- Drives a rover's track shaft from a 13-tooth pinion through No. 25 roller chain (pitch 6.35 mm, 3.2 mm between inner plates). The step must reduce the speed about 1.6 times.
- The chain has 40 links; the pinion's axis is 72.5 mm away and can move 2.5 mm further out.
- Datum: the seat on the shaft, a ring 17 mm across. The chain's middle runs 7.6 mm outward of it.
- Shaft: 12 mm, ending 8.5 mm from the datum, with an M4 thread in its end. A 4 x 4 x 9 mm key stands 7.5 mm from the axis at its top.
- Fixed screw heads reach almost to the datum plane, from 17 mm off the axis outward.
- A cover's inner face is 14 mm from the datum.
- Peak torque 11 N m, both ways. Grit is possible. Four a year.

21 teeth against 13 give 1.62:1, and they suit 40 links at this distance. The peak chain pull is 11 N m / 21.3 mm = 516 N.

The teeth are 2.8 mm wide, to enter the 3.2 mm chain, and sit at the outer end of a 9 mm wheel. The 26 mm hub behind them lifts the chain clear of the screw heads. Since the shaft ends 8.5 mm out, an end washer bears on the wheel and clamps it.

At the key, 11 N m on a 6.6 mm lever is about 1,670 N over 1.8 x 8 mm, or 116 MPa. That rules out plastic and suits 303 stainless steel, which also resists the wet.

For four pieces I turn and ream the blank, mill the tooth gaps and broach the keyway. Tumbling takes the burrs off the teeth before passivating.

The part in CadQuery (millimetres):

```python
"""Chain wheel. Z points outward along the shaft. z = 0 is the toothed outer face, so the brief's datum, the seat on the shaft, lies at z = -9."""

import math
import cadquery as cq

EDGE_BREAK = 0.5
BIG_BEARING = (12, 28, 8, 17.1)
SHAFT_D = BIG_BEARING[0]
KEY_W = 4
KEYWAY_TO = 7.8
CHAIN_PITCH = 6.35
WHEEL_TEETH = 21
TOOTH_W = 2.8
TOOTH_SEAT = 1.72
CHAIN_WHEEL_W = 9
CHAIN_WHEEL_HUB = 26


def stepped(*runs, inside=False, edge=EDGE_BREAK):
    """The (r, z) outline of turned steps, each (diameter, from, to), with a lead-in chamfer at both ends."""
    line = [(d / 2, z) for d, *ends in runs for z in ends]
    (r0, z0), (r1, z1), lean = line[0], line[-1], edge if inside else -edge
    return [(r0 + lean, z0), (r0, z0 + edge), *line[1:-1], (r1, z1 - edge), (r1 + lean, z1)]


KEYED_BORE = SHAFT_D + 0.03


def keyway(length, wide=KEY_W, to=KEYWAY_TO):
    return cq.Workplane("XY").box(to, wide, 2 * length).translate((to / 2, 0, 0))


def pitch_radius(teeth):
    return CHAIN_PITCH / 2 / math.sin(math.pi / teeth)


def tip_diameter(teeth):
    return round(CHAIN_PITCH * (0.6 + 1 / math.tan(math.pi / teeth)), 1)


def tooth_gap(teeth):
    """One gap, on +X: the roller's seat, and flanks struck from the two neighbouring seats."""
    seat = pitch_radius(teeth)
    turn = 2 * math.pi / teeth
    neighbour = (seat * math.cos(turn), seat * math.sin(turn))
    reach = CHAIN_PITCH - TOOTH_SEAT
    angles = [turn / 2 - math.pi / 2 + math.radians(a) for a in (0, 18, 36)]
    flank = [(neighbour[0] + reach * math.cos(a), neighbour[1] + reach * math.sin(a)) for a in angles]
    other = [(x, -y) for x, y in flank]
    return (
        cq.Workplane("XY")
        .moveTo(*flank[0])
        .threePointArc((seat - TOOTH_SEAT, 0), other[0])
        .threePointArc(other[1], other[2])
        .lineTo(other[2][0] + 4, other[2][1])
        .lineTo(flank[2][0] + 4, flank[2][1])
        .lineTo(*flank[2])
        .threePointArc(flank[1], flank[0])
        .close()
        .extrude(-TOOTH_W)
    )


def toothed_blank(teeth, hub, width):
    return [*stepped((hub, -width, -TOOTH_W))[:-2], (hub / 2, -TOOTH_W), (tip_diameter(teeth) / 2, -TOOTH_W), (tip_diameter(teeth) / 2, -EDGE_BREAK), (tip_diameter(teeth) / 2 - EDGE_BREAK, 0)]


def tooth_gaps(teeth):
    gap = tooth_gap(teeth).val()
    return cq.Workplane("XY").polarArray(0, 0, 360, teeth).eachpoint(lambda loc: gap.moved(loc))


CHAIN_WHEEL_OUTSIDE = toothed_blank(WHEEL_TEETH, CHAIN_WHEEL_HUB, CHAIN_WHEEL_W)
CHAIN_WHEEL_INSIDE = stepped((KEYED_BORE, -CHAIN_WHEEL_W, 0), inside=True)

wheel = (
    cq.Workplane("XZ")
    .polyline([*CHAIN_WHEEL_OUTSIDE, *CHAIN_WHEEL_INSIDE[::-1]])
    .close()
    .revolve(360, (0, 0), (0, 1))
    .cut(tooth_gaps(WHEEL_TEETH))
    .cut(keyway(CHAIN_WHEEL_W))
)

result = wheel
```
